Two beaters on each toy robot need a striking end, so at 50,000 robots we want 100,000 a year of one piece that suits both.

It goes on a stem of close-wound stainless wire, 1.7 mm in outside diameter, and must not come off. Datum is the stem's end, on its axis. The left beater meets a tin drum head end-on, 2.6 mm beyond the datum, with 0.4 mJ. The right beater drops sideways on a steel cymbal, whose surface then lies 1.8 mm from the stem's axis. The cymbal may touch only the striking end, not the stem or whatever holds it. Both strike twice a second, from slightly changing angles.

The beaters are in full view, in dry and damp rooms.

One shape has to strike with its end and with its side, at angles that vary. A ball does both. The cymbal's distance gives a radius of 1.8 mm, so the ball is 3.6 mm across.

A sleeve runs back from the ball over the stem. The stem enters 1.8 mm and stops 2.6 mm from the striking point. The bore starts at 1.8 mm, which slips over the stem, and is crimped to 1.55 mm, so it squeezes the wound wire by 0.15 mm in diameter. The jaws reach only the 1.3 mm of sleeve that stands clear of the ball, and the grip is there; the last 0.5 mm of bore, inside the ball, stays at 1.8 mm, though the program draws it at 1.55 mm too. After crimping the sleeve is 2.4 mm across, well inside the ball's radius, so only the ball touches the cymbal.

Ball and sleeve are headed in one piece from C10C wire, with the sleeve extruded backward. This steel is soft enough to crimp. Nickel plating keeps it bright.

CAD program (FreeCAD, mm):

```python
"""Tip. A ball with a sleeve that is crimped on the stem; Z = 0 is its striking end."""

import FreeCAD as App
import Part
from FreeCAD import Vector

STEM_D = 1.7
TIP_D = 3.6
CRIMP_D = 2.4
CRIMP_L = 1.8
CRIMP_BITE = 0.15
CRIMP_OPEN = 0.1
TIP_L = 4.4


def upright(diameter, low, top):
    """A cylinder along Z between two heights, for the sleeve and its bore."""
    return Part.makeCylinder(diameter / 2, top - low, Vector(0, 0, low))


def crimp_sizes(crimped):
    """Outside and bore of the sleeve that holds a stem."""
    bore = STEM_D - CRIMP_BITE if crimped else STEM_D + CRIMP_OPEN
    return (CRIMP_D ** 2 - (STEM_D - CRIMP_BITE) ** 2 + bore ** 2) ** 0.5, bore


crimped = True

outside, bore = crimp_sizes(crimped)
tip = Part.makeSphere(TIP_D / 2, Vector(0, 0, TIP_D / 2))
tip = tip.fuse(upright(outside, TIP_D / 2, TIP_L)).removeSplitter()
tip = tip.cut(upright(bore, TIP_L - CRIMP_L, TIP_L))

result = tip
Part.show(result)
```
